A long cover hides the wiring gutter beside the breakers of a switchboard. It is the first thing a fitter removes to change a breaker. Heights count from its middle, widths from its edge at the breaker opening.

- It must come off alone, by screwdriver, while the covers above and below stay on. Those are 2 mm thick and begin at heights ±546 across the opening, and at ±551 beside it, where this cover meets them.
- A rail offers M5 threads 93 mm from the edge, at heights ±464, on seats level with the front of those covers.
- The breakers' front plate lies 13.5 mm behind the seats. It has a wall from 5 mm outboard of the edge and screw heads from 13 mm outboard. Keep fingers out and clear both.
- The cabinet wall is 126.5 mm from the edge. The door frame covers the outer 23 mm of that, so the cover slides in behind it.
- One design for left and right; 4,000 a year.

To come off first, this cover has to lie on top of its neighbours. It is 1,136 mm long and laps 17 mm over the covers at each end, so two screws free it and nothing else moves.

It is cut from 2 mm cold-rolled steel, folded and powder coated. Along the opening the edge turns back 12 mm behind the sheet. That narrows the 13.5 mm gap to the front plate to under 5 mm, and keeps the long narrow sheet straight. The fold stops at ±546, level with the neighbouring covers' edges across the opening; 2 mm slits at its ends let it bend without tearing the laps.

The sheet is 123 mm wide, which leaves 3.5 mm to the cabinet wall, and its outer edge hides behind the door frame.

The two 6.5 mm holes are symmetrical about the middle. Turned round, the cover fits the other side.

The part in OpenSCAD (millimetres):

```openscad
// Side trim.

$fn = 96;

SHEET = 2;
BEND = 2 * SHEET;  // outside radius
RAIL_Y = 61;
TRIM_SCREW_X = 371;
TRIM_HOLE = 6.5;
SIDE_SCREW = 464;
TRIM_OPEN_W = 556;
TRIM_OPEN_H = 1092;
SIDE_TRIM_W = 123;
SIDE_TRIM_H = 1136;
TRIM_RETURN_Y = 71;

depth = TRIM_RETURN_Y - RAIL_Y + SHEET;
eps = 0.01;

function arc(centre, r, from, to, steps = $fn / 4) =
    [for (i = [0 : steps])
        let (a = from + (to - from) * i / steps)
        centre + r * [cos(a), sin(a)]];

// Section of the folded sheet: the face, the bend and the return.
module folded() {
    centre = [BEND, SHEET - BEND];
    polygon(concat(
        [[SIDE_TRIM_W, SHEET]],
        arc(centre, BEND, 90, 180),
        [[0, -depth], [SHEET, -depth]],
        arc(centre, BEND - SHEET, 180, 90),
        [[SIDE_TRIM_W, 0]]
    ));
}

difference() {
    union() {
        difference() {
            translate([0, -SIDE_TRIM_H / 2, 0])
                cube([SIDE_TRIM_W, SIDE_TRIM_H, SHEET]);
            // bend reliefs
            translate([-eps, -TRIM_OPEN_H / 2 - SHEET, -eps])
                cube([BEND + 1 + eps, TRIM_OPEN_H + 2 * SHEET, SHEET + 2 * eps]);
        }
        rotate([90, 0, 0])
            linear_extrude(height = TRIM_OPEN_H, center = true)
                folded();
    }
    for (s = [-1, 1])
        translate([TRIM_SCREW_X - TRIM_OPEN_W / 2, s * SIDE_SCREW, -eps])
            cylinder(d = TRIM_HOLE, h = SHEET + 2 * eps);
}
```
